Where a bed actuator's cable leaves the housing, we need a seal against splashed water that also stops a 100 N pull from reaching the wires inside.

The cable is round, 5.5 mm across, with a PVC jacket. It leaves through a 9 mm hole, half of it in each of two housing shells that close on it from above and below. With z = 0 at the outer face and z outward, the wall reaches to z = −4.4 in the lower shell and to −3 in the upper. The jacket may end at z = −6.8; from there on the two cores run free.

The cable gets bent and dragged on the floor as beds are moved. We fit 100,000 a year, with the cable already made up.

A loose grommet would let the cable slide through it, so this one is moulded onto the cable. TPU bonds to the PVC jacket and stays elastic. The mould parts through the cable's axis.

In the wall it is 9.7 across, so the closing shells squeeze it by 0.35 mm all round, which makes the seal.

Inside, a flange 12.5 across and 2.3 thick bears on the lower shell's wall with 0.1 mm of play. A pull goes from the jacket through the bond into this flange. The lower half alone gives about 30 mm², so 100 N means 3.4 MPa. The upper wall is thinner and does not share the load. The bond itself needs a pull test.

Outside, a 1.2 mm lip, 11.5 across at the wall, covers the hole's edge. Alone it is too short to guide the cable, which would bend sharply there each time it is dragged aside, until its strands broke. So the lip runs on into a sleeve that reaches 28 mm from the wall, five times the cable's diameter, and tapers from 9 to 7 mm across. Eight grooves round it, half its wall deep, let it bend with the cable and leave the jacket covered. Bent evenly through a right angle over the sleeve's 27 mm, the cable keeps a radius of 17 mm, three times its own diameter. In the product's model, the cable's designer is asked to draw it straight for these 28 mm, as the sleeve is.

CAD program (FreeCAD, mm):

```python
"""Cable grommet. Moulded onto the cable, so that its inner flange takes a pull and its sleeve spreads a bend; z = 0 at the housing's outer face."""

import FreeCAD as App
import Part
from FreeCAD import Vector

CABLE_D = 5.5
RIM = 4.4
GROMMET_D = 9
GROMMET_FLANGE_D = 12.5
GROMMET_IN = 2.4
GROMMET_OUT = 1.2
GROMMET_SQUEEZE = 0.35
SLEEVE_OUT, SLEEVE_D, SLEEVE_END_D = 28, 9, 7  # five cable diameters long, from the wall
SLEEVE_GROOVES, SLEEVE_GROOVE_W = 8, 1.2


def half_section(*points):
    """Radius and height of a round piece about Z."""
    corners = [Vector(x, 0, z) for x, z in points]
    return Part.Face(Part.makePolygon(corners + corners[:1]))


r, flange, bore = GROMMET_D / 2 + GROMMET_SQUEEZE, GROMMET_FLANGE_D / 2, CABLE_D / 2
grommet = half_section((bore, -RIM - GROMMET_IN), (flange - 0.3, -RIM - GROMMET_IN), (flange, -RIM - 0.1), (r, -RIM - 0.1), (r, 0),
                       (flange - 0.5, 0), (flange - 1, GROMMET_OUT), (SLEEVE_D / 2, GROMMET_OUT), (SLEEVE_END_D / 2, SLEEVE_OUT),
                       (bore, SLEEVE_OUT)).revolve(Vector(0, 0, 0), Vector(0, 0, 1), 360)
for k in range(SLEEVE_GROOVES):  # half the wall deep, with flanks that lean out to leave the mould
    along = (k + 0.5) / SLEEVE_GROOVES
    z, outer = GROMMET_OUT + along * (SLEEVE_OUT - GROMMET_OUT), (SLEEVE_D + along * (SLEEVE_END_D - SLEEVE_D)) / 2
    root, half, flare = (outer + bore) / 2, SLEEVE_GROOVE_W / 2, 0.25
    groove = half_section((root, z - half), (outer + 1, z - half - flare), (outer + 1, z + half + flare), (root, z + half))
    grommet = grommet.cut(groove.revolve(Vector(0, 0, 0), Vector(0, 0, 1), 360))

result = grommet
Part.show(result)
```
